- Supports the free end of a ball screw and closes that end of the axis against metal dust.
- All positions are (across, up) in mm from the aluminium body's centreline and base face; depths are from its end face.
- The body is 120 wide and up to 790 long. It has M5 threads at (±50, 54) and (±44, 4.5), and 4.4 mm guide holes at (±33, 6), all scattered by up to 0.15.
- The steel screw, at (0, 30), carries a bearing of 26 outside, 8 wide, starting 2 outward. A circlip follows, and the shaft ends at 13.5.
- The screw is held lengthwise at its other end and must be free to grow here.
- The part is centred on the screw, then tightened; it must stay above the base face.
- Two buffers screw in from inside: M6 studs, 8 long, at (±36, 46).
- A dust strip is clamped on top, at height 62, by M3 screws 6 outward, at 0 and ±25.
- Needed: 300 a year.

Over 790 mm and 30 K, aluminium grows 790 × 11 × 10⁻⁶ × 30 = 0.26 mm more than steel. The bearing's outer ring must therefore slide, so its 26 mm H7 bore has no shoulder near the ring.

The bore is 16 mm deep and blind. That leaves 2.5 mm beyond the shaft's end, and 4 mm of the 20 mm block as a closed wall against dust. A separate end cap is not needed.

I mill the block from 6061-T6 plate. Two pressed-in 4 mm pins enter the 4.4 mm guide holes and leave 0.2 mm each way for centring. The underside is raised by 0.5 mm to keep a shifted block above the base face. Centring sets the block's height, but the block can still tilt about the ball screw. Its upper 5.5 mm screw holes, √(50² + 24²) = 55.5 mm from that axis, stop it first and allow 0.25 + 0.15 = 0.4 mm, so a corner can drop up to 0.4 × 60 / 55.5 = 0.43 mm. That leaves 0.07 mm; raised by only 0.3 mm, the corner could end up 0.13 mm below the face.

M5 heads are sunk 5.5 mm. The M6 buffer threads are 10.5 mm deep, enough for the 8 mm studs, and end within the block.

The model, in CadQuery:

```python
"""Idle block 16: x across, y up from the base face, z outward from the body's end face."""

import cadquery as cq

PITCH = {3: 0.5, 4: 0.7, 5: 0.8, 6: 1}
TAP_DRILL = {3: 2.5, 4: 3.3, 5: 4.2, 6: 5}
CLEARANCE = {3: 3.4, 4: 4.5, 5: 5.5, 6: 6.6}
COUNTERBORE = {3: 6.5, 4: 8, 5: 9.5, 6: 11}
RUN_OUT = 3  # pitches of tap drill under a blind thread
REAM_STOCK, REAM_RUN_OUT = 0.2, 1
LEAD_IN = 0.5
AXIS = 30
BUFFER_Z = 46
FLOATING_OUTSIDE = 26
WIDTH, HEIGHT = 120, 62
PORT_Y = 50
PORT_Z = 54
CLAMP_HOLE_X = 6
CLAMP_HOLES_Y = (-25, 0, 25)
CLAMP_THREAD = 5.6
BLOCK_T = 20
BLOCK_BOLT_Y = 44
BLOCK_BOLT_Z = 4.5
BLOCK_SINK = 5.5
BLOCK_BOLTS = [(side * x, y) for side in (-1, 1) for x, y in ((PORT_Y, PORT_Z), (BLOCK_BOLT_Y, BLOCK_BOLT_Z))]
BLOCK_DOWELS = [(-33, 6), (33, 6)]
BLOCK_RELIEF = 0.5  # height of the underside above the base face; a tilted block's corner can drop 0.43
DOWEL = 4
DOWEL_L = 12
DOWEL_GRIP = 0.02  # the hole that keeps a dowel is reamed this much under
BUFFER_Y = 36
BUFFER_STUD = 6
BUFFER_THREAD = 10.5
IDLE_POCKET = 16

TOP = cq.Workplane("XY", origin=(0, 0, BLOCK_T))
UNDERNEATH = cq.Workplane("back")  # local x runs towards -x
CLAMP_FACE = cq.Workplane("ZX", origin=(0, HEIGHT, 0))


def drilled(block, face, points, d, depth):
    return block.copyWorkplane(face).pushPoints(points).hole(d, depth)


def tapped(block, face, points, size, depth):
    block = drilled(block, face, points, size, depth)
    return drilled(block, face, points, TAP_DRILL[size], depth + RUN_OUT * PITCH[size])


def reamed(block, face, points, d, depth):
    block = drilled(block, face, points, d, depth)
    return drilled(block, face, points, round(d - REAM_STOCK, 1), depth + REAM_RUN_OUT)


def end_block_body():
    block = (
        cq.Workplane("XY", origin=(0, BLOCK_RELIEF, 0))
        .box(WIDTH, HEIGHT - BLOCK_RELIEF, BLOCK_T, centered=(True, False, False))
        .copyWorkplane(TOP)
        .pushPoints(BLOCK_BOLTS)
        .cboreHole(CLEARANCE[5], COUNTERBORE[5], BLOCK_SINK)
        # the lower counterbores open to the base face
        .copyWorkplane(TOP)
        .pushPoints([(-BLOCK_BOLT_Y, 0), (BLOCK_BOLT_Y, 0)])
        .rect(COUNTERBORE[5], 2 * BLOCK_BOLT_Z)
        .cutBlind(-BLOCK_SINK)
    )
    block = reamed(block, UNDERNEATH, BLOCK_DOWELS, DOWEL - DOWEL_GRIP, DOWEL_L / 2)
    block = tapped(block, UNDERNEATH, [(-BUFFER_Y, BUFFER_Z), (BUFFER_Y, BUFFER_Z)], BUFFER_STUD, BUFFER_THREAD)
    return tapped(block, CLAMP_FACE, [(CLAMP_HOLE_X, x) for x in CLAMP_HOLES_Y], 3, CLAMP_THREAD)


body = end_block_body()

# H7; the outer ring is free to slide
result = (
    drilled(body, UNDERNEATH, [(0, AXIS)], FLOATING_OUTSIDE, IDLE_POCKET)
    .faces("<Z")
    .edges(cq.selectors.RadiusNthSelector(-1))
    .chamfer(LEAD_IN)
)
```
